- Holds the upper ends of 80 glass tubes upright in a tray, so that needles coming down from above enter their mouths.
- Tubes are 16 × 100 or 15 × 85 mm. They are centred at the bottom by another plate, on a grid of 25.4 mm (eight) by 20 mm (ten).
- Four posts hold this plate with its underside 68 mm above the deck. Their 5.9 mm spigots stand at (±108, ±94) from the grid's centre.
- Tube mouths may stray 1.5 mm at the most.
- Side guides on the deck stand 238 mm apart, with stops 104.2 mm behind the grid's centre. Both end 51 mm above the deck and guide the bottom plate, which has the same outline; this plate stays 17 mm above them.
- The operator lifts the tray by this plate, with 2 kg of full tubes in it.
- Must stand dilute acids and let the tube levels be seen.
- 200 a year.

Only the hole size really needs deciding. At 16.5 mm a 16 mm tube slides in freely. A 15 mm tube has 0.75 mm of play to each side at this height, which grows to about 0.9 mm at its mouth, inside the 1.5 mm allowed. One plate therefore serves both tubes.

Between rows 3.5 mm of material remain. The plate is 3 mm thick, since the tubes' weight rests below and this plate only steadies them and carries the lift at its four posts. Clear acrylic keeps the levels visible and stands the media.

Everything is a through-cut, so the laser makes the 236 × 207 mm outline with its 6 mm corners, the 80 holes and the four 6 mm post holes in one pass. The laser leaves tension in the cut edges, which cement would craze just where the posts carry the lift. So the plate is annealed after cutting, for two hours at 80 °C, and cooled slowly. Only then are the spigots cemented in, with 0.1 mm of room for the cement.

The model, in CadQuery:

```python
"""Tray top. Its origin is the grid's centre on the underside, 68 above the deck."""

import cadquery as cq

channels, rows = 8, 10
needle_pitch = 25.4
row_pitch = 20
tray_size = (236, 207)  # shared with the bottom plate, which fits between the side guides and in front of their stops
tray_top_t = 3
tray_spigot = 6
tube_hole = 16.5
tray_posts = [(x, y) for y in (-94, 94) for x in (-108, 108)]
hole = tube_hole
thickness = tray_top_t

plate = (
    cq.Workplane("XY")
    .rect(*tray_size)
    .extrude(thickness)
    .edges("|Z")
    .fillet(6)
)
tube_holes = (
    cq.Workplane("XY")
    .rarray(needle_pitch, row_pitch, channels, rows)
    .circle(hole / 2)
    .extrude(thickness)
)
post_holes = (
    cq.Workplane("XY")
    .pushPoints(tray_posts)
    .circle(tray_spigot / 2)
    .extrude(thickness)
)

result = plate.cut(tube_holes).cut(post_holes)
```
